This arch carries the front of a 3.45 kg model helicopter on two skid tubes, and also holds the canopy's chin.

Datum: centre of the arch's top face, machine standing on level ground; x forward, y sideways, z up.

Requirements:
- Bolts under a block 40 mm wide, with M3 screws at y = ±12.5 mm.
- Holds 8 mm skid tubes that run along x, with axes at y = ±97 mm, z = −56.5 mm, passing x = 13 mm. The ground is at z = −63 mm.
- The tubes must come out for replacement.
- The canopy's 1.2 mm skin slides on from the front. Its edge stops near x = 11 mm, between z = −3.8 and −5.0 mm, and must be held up and down.
- A hard landing puts 95 N upward on each foot.
- Wet grass, 0 to 35 °C.
- 1,500 a year.

The arch has to bend in a hard landing and spring back, so I mould it in PA6-GF30. The greatest moment is at the edge of the block: 95 N × (97 − 20) mm = 7.3 N m. A section 18 mm wide and 6 mm thick, with drafted edges, has 103 mm³, which gives 71 MPa, against roughly 110 for the moist material. The moment falls toward the feet, so the legs taper to 12 × 4 mm.

Each foot is a barrel 26 mm long with an 8.05 mm bore, drafted both ways from its middle. An M3 set screw from above grips the tube and lets it out again. The barrel's underside just reaches the ground plane.

Two forks, 3 mm wide, stand forward at y = ±6 mm. Their slots are 3.5 mm high at the mouth and 1.6 mm at the root, so the canopy's edge finds its way in and ends up held.

The part in FreeCAD (millimetres):

```python
"""Front bow."""

import math
import FreeCAD as App
import Part
from FreeCAD import Vector

CORE_DRAFT = 0.55
CLEAR_M3 = 3.2
BLOCK_FACE_HOLES = 12.5
BOWS = {"rear": (-61, 78, -43), "front": (120, 63, 133)}
TRACK, BOW_FLAT = 97, 36
BOW_WALLS, BOW_WIDTHS = (6, 4), (18, 12)  # at the top, at the foot
SKID_D = 8
SKID_Z = 6.5
FOOT_LENGTH, FOOT_SCREW_X, FOOT_PAD = 26, 9.5, 10
CHIN_FORK = (6, 3, (-9.5, -1), 22)  # on the front bow, for the canopy's chin: from the middle, width, heights, reach
CHIN_SLOT = [(10.5, -3.4), (23, -3.1), (23, -6.8), (10.5, -5)]


def sin(angle):
    return math.sin(math.radians(angle))


def cos(angle):
    return math.cos(math.radians(angle))


def narrowing(length):
    return length * math.tan(math.radians(CORE_DRAFT))


X, Z = Vector(1, 0, 0), Vector(0, 0, 1)
ABOUT_X = App.Rotation(Vector(1, 1, 1), 120)  # x to Y, y to Z, z to X
SIDES = (-1, 1)  # right, left


def oblong(x0, x1, y0, y1, z, radius=0):
    if not radius:
        corners = [Vector(x0, y0, z), Vector(x1, y0, z), Vector(x1, y1, z), Vector(x0, y1, z)]
        return Part.makePolygon(corners + corners[:1])
    centres = [(x1 - radius, y0 + radius, 270), (x1 - radius, y1 - radius, 0),
               (x0 + radius, y1 - radius, 90), (x0 + radius, y0 + radius, 180)]
    arcs = [Part.makeCircle(radius, Vector(x, y, z), Z, a, a + 90) for x, y, a in centres]
    edges = []
    for arc, following in zip(arcs, arcs[1:] + arcs[:1]):
        end = arc.valueAt(arc.LastParameter)
        edges += [arc, Part.makeLine(end, following.valueAt(following.FirstParameter))]
    return Part.Wire(edges)


def boss(x0, x1, y0, y1, start, end, radius=0, at=Vector(0, 0, 0)):
    """Extrudes an oblong along X between two heights; it narrows toward the end."""
    d = narrowing(abs(end - start))
    solid = Part.makeLoft([
        oblong(x0, x1, y0, y1, start, radius),
        oblong(x0 + d, x1 - d, y0 + d, y1 - d, end, radius - d if radius else 0),
    ], True, True)
    solid.Placement = App.Placement(at, ABOUT_X)
    return solid


def turned(profile, at):
    """Revolves (radius, height) corners about an axis along X."""
    points = [at + Vector(height, 0, -radius) for radius, height in profile]
    return Part.Face(Part.makePolygon(points + points[:1])).revolve(at, X, 360)


def hole(at, d, depth):
    return Part.makeCylinder(d / 2, depth + 0.01, at + Vector(0, 0, 0.01), -Z)


def bow_lean(name):
    """How far the bow runs forward for each millimetre that it drops."""
    x, top, foot = BOWS[name]
    return (foot - x) / (top - SKID_Z)


def bow_moulding(name):
    """An arch with a foot for the skid at each end; its top is the origin."""
    drop, lean = BOWS[name][1] - SKID_Z, bow_lean(name)

    def arch(way, draft):
        def at(y, z):
            return Vector(-lean * z + way * (BOW_WIDTHS[0] + (BOW_WIDTHS[0] - BOW_WIDTHS[1]) * z / drop) / 2, y, z)

        def leg(side, top, foot):
            wide, high = TRACK + BOW_WALLS[1] / 2 - BOW_FLAT - foot, drop - top
            return [at(side * (BOW_FLAT + wide * sin(t)), -drop + high * cos(t)) for t in range(0, 91, 10)]

        outer, inner = (draft, draft), [wall - draft for wall in BOW_WALLS]
        legs = [leg(1, *outer), leg(1, *inner)[::-1], leg(-1, *inner), leg(-1, *outer)[::-1]]
        edges = []
        for a, b in zip(legs, legs[1:] + legs[:1]):
            curve = Part.BSplineCurve()
            curve.interpolate(a)
            edges += [curve.toShape(), Part.makeLine(a[-1], b[0])]
        return Part.Wire(edges)

    body = Part.makeLoft([arch(-1, 0.1), arch(0, 0), arch(1, 0.1)], True, True)
    bosses, pockets = [], []
    if name == "front":
        y, width, heights, reach = CHIN_FORK
        for side in SIDES:
            for end in (-4, reach):
                bosses.append(boss(side * y - width / 2, side * y + width / 2, *heights, -lean * heights[0], end))
        slot = [Vector(px, -y - width, pz) for px, pz in CHIN_SLOT]
        pockets.append(Part.Face(Part.makePolygon(slot + slot[:1])).extrude(Vector(0, 2 * (y + width), 0)))
    for side in SIDES:
        foot, half = Vector(lean * drop, side * TRACK, -drop), FOOT_LENGTH / 2
        bosses.append(turned([(0, -half), (SKID_Z - 0.6, -half), (SKID_Z, 0), (SKID_Z - 0.6, half), (0, half)], foot))
        bosses.append(boss(-2.5, 2.5, 2, FOOT_PAD, -2.6, half, 1, foot))
        narrow, end = (SKID_D + 0.05) / 2, half + 1
        wide = narrow + narrowing(end)
        pockets.append(turned([(0, -end), (wide, -end), (narrow, 0), (wide, end), (0, end)], foot))
    return body.multiFuse(bosses).removeSplitter().cut(pockets)


name = "front"

moulding, drop = bow_moulding(name), BOWS[name][1] - SKID_Z
holes = []
for side in SIDES:
    holes.append(hole(Vector(bow_lean(name) * drop + FOOT_SCREW_X, side * TRACK, FOOT_PAD - drop), 3, FOOT_PAD))  # tapped M3, for the set screw
    holes.append(hole(Vector(0, side * BLOCK_FACE_HOLES, 0), CLEAR_M3, BOW_WALLS[0] + 1))

result = moulding.cut(holes).removeSplitter()
Part.show(result)
```
